A wire-cutting unit is built on the bench, then set down on a machine's flat deck. This part is its floor and ties its pieces together. Sizes run from the front left corner, x to the right, y to the back.

- An upright plate, 467 wide and 15 thick, stands along the front edge; M5 threads in its foot at x 48.5, 198.5, 368.5 and 438.5, y 7.5.
- Two upright ribs, 10 thick, at x 7.5 and 459.5; M5 threads at y 45 and 145.
- A motor mount: M5 screws on 74 (x) × 32 (y) about x 298.5, y 148.3. Its belt pulls forward with up to 250 N.
- Deck: M6 threads at x 28.5 and 438.5, y 210 and 385.
- Nine leads, up to 6.5 thick, pass down at x 268.5, y 345, over a 66 mm deck hole. A rubber grommet guards them; it snaps into a 60 mm hole in a 10 mm wall, and its bore is 56.
- A sheet hood, 467 inside and 413.5 deep from the front edge, comes in two pieces. The left side is screwed on at the bench and stays; the back, top and right side, in one piece, are brought in from the right at the end and let down. The hood has a weld seam in the right rear corner and a bend in the left one, which begins 2 above the top face, and M4 screws through each side at y 115 and 355, 5 below the top face.
- Volume: 60 a year.

Everything bolts to one flat piece, so it is milled from 6061 tooling plate, 467 × 413 × 10 mm, and anodised. The plate is bought flat, which keeps the upright plate and ribs square.

The thickness of 10 mm gives the motor mount's M5 threads two diameters, of which the screws use 6 mm. It also leaves 3 mm of metal on each side of the M4 threads in the edges, which lie at mid-thickness as the hood's screws ask.

The screws into the upright plate and ribs come from below. Their heads are sunk 5.5 mm, and a 5 mm M5 head then stays clear of the deck. That leaves 4.5 mm under each head. The deck screws pass down through plain 6.6 mm holes.

A 60 mm hole takes the grommet for the leads. Over the last 40 mm each side tapers in by 3 mm, which clears the weld in the hood's right rear corner. The bend in the left one stays above this part, so the left taper is there only to match.

CAD program (CadQuery, mm):

```python
"""Unit base. Its front left corner lies at x = 251.5, y = 215; its top is z = 0. The rear end tapers, to clear the weld in the hood's right rear corner."""

import math
import cadquery as cq

PITCH = {3: 0.5, 4: 0.7, 5: 0.8, 6: 1, 8: 1.25, 16: 2}
CLEAR = {3: 3.4, 4: 4.5, 5: 5.5, 6: 6.6, 8: 9}
COUNTERBORE = {3: 6.5, 4: 8, 5: 10, 6: 11, 8: 15}
DECK_TOP = 793
SKIN = 1.5
HOOD_X0 = 250
HOOD_X1 = 720
HOOD_BACK = 630
PLATE_Y = 215
PLATE_T = 15
BASE_T = 10
UNIT_X0, UNIT_X1, BASE_TOP, BASE_BACK = HOOD_X0 + SKIN, HOOD_X1 - SKIN, DECK_TOP + BASE_T, HOOD_BACK - 2
UNIT_HOLE, UNIT_HOLE_D = (520, 560), 60
UNIT_SCREWS = [(x, y) for x in (280, 690) for y in (425, 600)]
PLATE_FEET = (300, 450, 620, 690)  # x of the screws from the base into the plate
RIB_XS = (259, 711)
RIB_ALONG = (30, 130)
HOOD_SCREWS = ((PLATE_Y + PLATE_T / 2, 1040), (330, DECK_TOP + BASE_T / 2), (570, DECK_TOP + BASE_T / 2))  # y and z
BELT_PITCH = 5
MOTOR_TEETH = 20
ROLLER_TEETH = 30
CUTTER_BELT = 500
MOUNT_SCREWS = (32, 74)
CUT_X = 550
HEAVY_TOP = 24  # height of the cutter's guide, on the front of the upright plate
HOLDER = (46, 24, 38)
HOLDER_FRONT = -9
SCREW_Y = PLATE_Y - HEAVY_TOP - HOLDER[1] - HOLDER_FRONT


def grid(xs, ys):
    return [(x, y) for x in xs for y in ys]


def blind_threads(body, size, plane, spots, depth):
    """Tapped to that depth; the tap drill runs on for two pitches. A negative depth goes against the plane's normal."""
    drilled = depth + math.copysign(2 * PITCH[size], depth)
    return (
        body.copyWorkplane(plane)
        .pushPoints(spots)
        .circle(size / 2)
        .cutBlind(depth)
        .pushPoints(spots)
        .circle((size - PITCH[size]) / 2)
        .cutBlind(drilled)
    )


def pitch_radius(teeth):
    return teeth * BELT_PITCH / (2 * math.pi)


def centres(length):
    """Between the motor's pulley and the large one, for a belt of that length."""
    straight, step = length - BELT_PITCH * (MOTOR_TEETH + ROLLER_TEETH) / 2, pitch_radius(ROLLER_TEETH) - pitch_radius(MOTOR_TEETH)
    return (straight + math.sqrt(straight**2 - 8 * step**2)) / 4


CUTTER_MOTOR_Y = SCREW_Y + centres(CUTTER_BELT)
BASE_SCREWS = grid(PLATE_FEET, [PLATE_Y + PLATE_T / 2]) + grid(RIB_XS, [PLATE_Y + PLATE_T + y for y in RIB_ALONG])

base = (
    cq.Workplane("XY")
    .polyline([(UNIT_X0, PLATE_Y), (UNIT_X1, PLATE_Y), (UNIT_X1, BASE_BACK - 40), (UNIT_X1 - 3, BASE_BACK), (UNIT_X0 + 3, BASE_BACK), (UNIT_X0, BASE_BACK - 40)])
    .close()
    .extrude(-BASE_T)
    .pushPoints([UNIT_HOLE])
    .hole(UNIT_HOLE_D)
    .pushPoints(UNIT_SCREWS)
    .hole(CLEAR[6])
    .pushPoints(BASE_SCREWS)
    .hole(CLEAR[5])
    .center(CUT_X, CUTTER_MOTOR_Y)
    .rarray(MOUNT_SCREWS[1], MOUNT_SCREWS[0], 2, 2)
    .hole(5)
)

# counterbores, from below
base = (
    base.copyWorkplane(cq.Workplane("XY", origin=(0, 0, -BASE_T)))
    .pushPoints(BASE_SCREWS)
    .circle(COUNTERBORE[5] / 2)
    .cutBlind(5.5)
)

# the hood's screws, from both sides
for x, depth in ((UNIT_X0, 11), (UNIT_X1, -11)):
    side = cq.Workplane("YZ", origin=(x, 0, 0))
    base = blind_threads(base, 4, side, [(y, z - BASE_TOP) for y, z in HOOD_SCREWS[1:]], depth)

result = base
```
